- Small gear of a compound pair in a servo. It turns on a fixed, hardened 2 mm pin and drives a larger wheel.
- Datum: the lower thrust face on the pin, heights up. The upper thrust face is at 6.05 mm.
- Driven wheel: 36 teeth, module 0.4, profile shift 0.15, 20 degrees, on an axis 9.62 mm away, at heights 3.75 to 5.95. Reduction 3.27:1.
- The pair's own large wheel has a hub with a 4.2 mm bore, 1.5 mm thick, at the lower end. Its teeth are driven about 2 mm below the lower thrust face, so the gear tends to tilt.
- 0.18 N m at stall, about 800 rpm in free running; greased.
- 50,000 a year.

The two tooth loads act near opposite ends of this gear and try to tilt it on its pin. Edge pressure from a tilting moment falls with the square of the bearing's length, so the bore runs the full 5.75 mm. That leaves 0.3 mm of end play between the thrust faces.

The bore is the bearing, so the piece is phosphor bronze, reamed to 2.02 mm, with no separate bush. Pressing it into the hub can close the bore by up to about 0.02 mm, which is all its play on the pin, so the reamer is passed through again once the pair is together.

The ratio gives 11 teeth. A shift of 0.4 keeps so small a pinion from being undercut and suits the 9.62 mm centres. At the tooth roots 0.85 mm of metal is left round the bore.

The hob runs through from end to end. The lower 1.5 mm is turned down to 4.25 mm, which leaves stub teeth that press into the 4.2 mm hub and bite there. A chamfer leads them in.

CAD program (CadQuery, mm):

```python
"""Second pinion. Origin: its lower end, which floats 0 to 0.3 above the lower thrust face; heights up."""

import math
import cadquery as cq

LEAD_IN = 0.3


class Gear:
    def __init__(self, module, teeth, shift, backlash, pressure=20):
        self.module, self.teeth, self.shift = module, teeth, shift
        self.backlash, self.pressure = backlash, pressure


SECOND_PINION = Gear(0.4, 11, 0.4, 0.02)


def tip_d(gear):
    return gear.module * (gear.teeth + 2 + 2 * gear.shift)


def root_d(gear):
    return tip_d(gear) - 4.5 * gear.module


RUNNING_BORE = 2.02  # runs on the 2 mm pin, in bronze from end to end


class Pinion:
    def __init__(self, gear, face, seat_d, wheel_t, bore=RUNNING_BORE):
        self.gear, self.face, self.seat_d = gear, face, seat_d
        self.wheel_t, self.bore = wheel_t, bore


SECOND = Pinion(SECOND_PINION, 4.25, 4.2, 1.5)
PRESS = 0.05


def tooth_gaps(gear, height):
    """The gaps between the involute teeth of a gear, from z = 0 up to height; a tooth points along +x."""
    angle = math.radians(gear.pressure)
    pitch_r, tip_r = gear.module * gear.teeth / 2, tip_d(gear) / 2
    base_r, root_r = pitch_r * math.cos(angle), root_d(gear) / 2
    thickness = gear.module * (math.pi / 2 + 2 * gear.shift * math.tan(angle)) - gear.backlash
    involute = lambda a: math.tan(a) - a

    def flank(r, side):
        half_tooth = thickness / (2 * pitch_r) + involute(angle) - involute(math.acos(min(base_r / r, 1)))
        half_gap = math.pi / gear.teeth - half_tooth
        return r * math.cos(half_gap), side * r * math.sin(half_gap)

    end_r = tip_r + 0.02
    radii = [base_r + (end_r - base_r) * (k / 5) ** 1.5 for k in range(6)]
    gap = (
        cq.Workplane("XY")
        .moveTo(*flank(root_r, 1))
        .lineTo(*flank(base_r, 1))
        .spline([flank(r, 1) for r in radii[1:]], includeCurrent=True)
        .lineTo(end_r + gear.module, 0)
        .lineTo(*flank(end_r, -1))
        .spline([flank(r, -1) for r in radii[-2::-1]], includeCurrent=True)
        .lineTo(*flank(root_r, -1))
        .threePointArc((root_r, 0), flank(root_r, 1))
        .close()
        .extrude(height)
        .val()
    )
    return (
        cq.Workplane("XY")
        .polarArray(0, 180 / gear.teeth, 360, gear.teeth)
        .eachpoint(lambda loc: gap.moved(loc))
    )


def turned(profile):
    """A turned piece, from the (diameter, height) corners of its half section."""
    return (
        cq.Workplane("XZ")
        .polyline([(d / 2, z) for d, z in profile])
        .close()
        .revolve(360, (0, 0, 0), (0, 1, 0))
    )


def pinion_l(pinion):
    return pinion.wheel_t + pinion.face


pinion = SECOND

d, spigot_d, top = tip_d(pinion.gear), pinion.seat_d + PRESS, pinion_l(pinion)
result = turned([(pinion.bore, 0), (spigot_d - 2 * LEAD_IN, 0), (spigot_d, LEAD_IN), (spigot_d, pinion.wheel_t), (d, pinion.wheel_t),
                 (d, top), (pinion.bore, top)]).cut(tooth_gaps(pinion.gear, top))
```
